Three firebricks stand in a row along each side wall of a stove's firebox, and their tops must not fall into the fire. One part per side holds them.

- Bricks: 32 mm thick, 102 mm wide, 1 mm off the wall, in a row 307 mm long.
- Above them an air channel runs along the wall. Its upright face is 38 mm from the wall, its underside 24 mm above the bricks. The part is welded to this face, below four air tubes that enter it; the lowest of their holes starts 27 mm above the underside.
- Bricks are changed without tools: each tilts 30° about its top edge next to the wall, its foot swinging into the fire room.
- Keep clear of the rearmost 50 mm of the row, where the back wall's retainers are.
- Logs 400 mm long lie between the two sides, whose walls are 524 mm apart.
- Flames reach it. 3,000 a year.

A plain strip hanging from the channel would hold the bricks, but it would also stop them tilting out. At 30° a brick's inner face needs about 5 mm more room than a straight strip leaves. So the lower part is flared 12° into the fire room, which widens the mouth from 38 to 45 mm.

The upper 26 mm lies flat on the channel for welding. The lower leg is 33 mm long and overlaps the brick tops by 8 mm. A brick can lean about 10 mm before it is caught, which is harmless.

At 240 mm long it covers the middle brick fully and laps the outer two by about 45 and 92 mm, while staying out of the rear corner. Between the two flares 428 mm remains for logs.

It is 3 mm S235, laser cut and bent once, with corners rounded 6 mm because hands and logs pass close by.

The part in CadQuery (millimetres):

```python
"""Side retainer."""

import math

import cadquery as cq

DUCT_T = 3
SIDE_RETAINER_L = 240
RETAINER_LAP = 26
RETAINER_DROP = 33
RETAINER_FLARE = 12

length = SIDE_RETAINER_L

flare = math.radians(RETAINER_FLARE)
foot = (-RETAINER_DROP * math.sin(flare), -RETAINER_DROP * math.cos(flare))
inner_foot = (foot[0] - DUCT_T * math.cos(flare), foot[1] + DUCT_T * math.sin(flare))
inner_bend = (-DUCT_T, DUCT_T * math.tan(flare / 2))

retainer = (
    cq.Workplane("YZ")
    .polyline([foot, (0, 0), (0, RETAINER_LAP), (-DUCT_T, RETAINER_LAP), inner_bend, inner_foot])
    .close()
    .extrude(length / 2, both=True)
)

# the bend, at inside radius DUCT_T
retainer = retainer.edges(cq.selectors.NearestToPointSelector((0, 0, 0))).fillet(2 * DUCT_T)
retainer = retainer.edges(cq.selectors.NearestToPointSelector((0, *inner_bend))).fillet(DUCT_T)

# the four corners of the sheet
retainer = retainer.edges().filter(lambda edge: abs(edge.Length() - DUCT_T) < 0.01).fillet(6)

result = retainer
```
